A store tray for shafts and odd parts has a grid of 21 stainless rods, Ø8 and 713 mm long, lying across it. I need the piece that holds the rods' ends at each side and fixes the grid to the tray.

Take the tray's middle and its floor as datum. The rods lie 32 mm apart, from −320 to +320, with their axes 34 above the floor. The tray's side wall stands 0.5 outside the rods' ends, is 61.5 high, and has M6 threads at ±213, 48.5 above the floor. Lower down, the heads of four M5 screws stand in from the wall, at ±60 and ±310 and 17.5 above the floor; they are 9.5 across and 2.75 high. A separate rail supports the rods at mid-span.

The tray is rated for 80 kg; with that middle support, count on 200 N for each side. Parts come back wet with coolant. There are six in a cell, so 150 a year.

The rods are stainless and wet parts scrape along them, so this piece is stainless 304 too. It welds to the rods and needs no paint.

It is a flat strip, 680 × 33.5 × 3 mm, cut by laser. That puts 21 rod holes and two screw holes in line without a drilling jig. The rod holes are Ø8.2, so all the rods slide in before welding.

The strip runs from 25 to 58.5 mm above the floor. That passes 2.7 mm above the heads of the M5 screws, leaves 4.9 mm of metal under the rods, takes in the screws at 48.5, and stays below the tray's rim. It hangs on its two M6 screws and doesn't touch the floor.

With 200 N spread along it, the bending moment between the screws is about 4.3 N m. Through a rod hole the section modulus is about 380 mm³, so the stress is 11 MPa.

CAD program (FreeCAD, mm):

```python
"""Grid side, drawn lying: x runs along the tray from its middle, and y is the height above the tray's floor."""

import FreeCAD as App
import Part
from FreeCAD import Vector

Z = Vector(0, 0, 1)
SHEET = 3
TRAY_LENGTH = 740
TRAY_SHEET = 2.5
TRAY_BOTTOM = -20
TRAY_SIDE = 44
BAR_HEIGHT = 31
INSERT_SCREW_Y = 213
ROD_D, ROD_PITCH, ROD_COUNT, ROD_HEIGHT = 8, 32, 21, 34
THREADS = {3: (0.5, 3.4, 5.5, 2.5), 4: (0.7, 4.5, 7, 3), 5: (0.8, 5.5, 8.5, 4), 6: (1, 6.6, 10, 5), 8: (1.25, 9, 13, 6),
           10: (1.5, 11, 16, 8), 12: (1.75, 14, 18, 10), 16: (2, 18, 24, 14)}


def clearance(points, m, depth):
    """Clearance holes that come with the blank: cut by the laser, printed, or in a bought part."""
    return [Part.makeCylinder(THREADS[m][1] / 2, depth, Vector(x, y, 0)) for x, y in points]


def flat(shape, thickness, holes=()):
    """A plate on z = 0; holes are (points, screw size) pairs."""
    plate = shape.extrude(Z * thickness)
    for points, m in holes:
        plate = plate.cut(clearance(points, m, thickness))
    return plate


def rounded(width, height, corner, centre=(0, 0)):
    dx, dy = width / 2 - corner, height / 2 - corner
    arcs = [Part.makeCircle(corner, Vector(centre[0] + sx * dx, centre[1] + sy * dy, 0), Z, start, start + 90)
            for sx, sy, start in ((1, 1, 0), (-1, 1, 90), (-1, -1, 180), (1, -1, 270))]
    edges = []
    for arc, following in zip(arcs, arcs[1:] + arcs[:1]):
        edges += [arc, Part.makeLine(arc.Vertexes[-1].Point, following.Vertexes[0].Point)]
    return Part.Face(Part.Wire(edges))


INSERT_SCREWS = [(s * INSERT_SCREW_Y, BAR_HEIGHT) for s in (-1, 1)]
TRAY_FLOOR = TRAY_BOTTOM + TRAY_SHEET
INSERT_TOP = TRAY_SIDE - TRAY_FLOOR - 3
INSERT_HOLES = [(y, z - TRAY_FLOOR) for y, z in INSERT_SCREWS]
ROD_SPOTS = [((k - (ROD_COUNT - 1) / 2) * ROD_PITCH, ROD_HEIGHT) for k in range(ROD_COUNT)]
bottom = ROD_HEIGHT - 9
top = INSERT_TOP
screws = INSERT_HOLES

rail = flat(rounded(TRAY_LENGTH - 60, top - bottom, 3, (0, (bottom + top) / 2)), SHEET, [(screws, 6)])
rail = rail.cut([Part.makeCylinder((ROD_D + 0.2) / 2, SHEET, Vector(x, y, 0)) for x, y in ROD_SPOTS])

result = rail
Part.show(result)
```
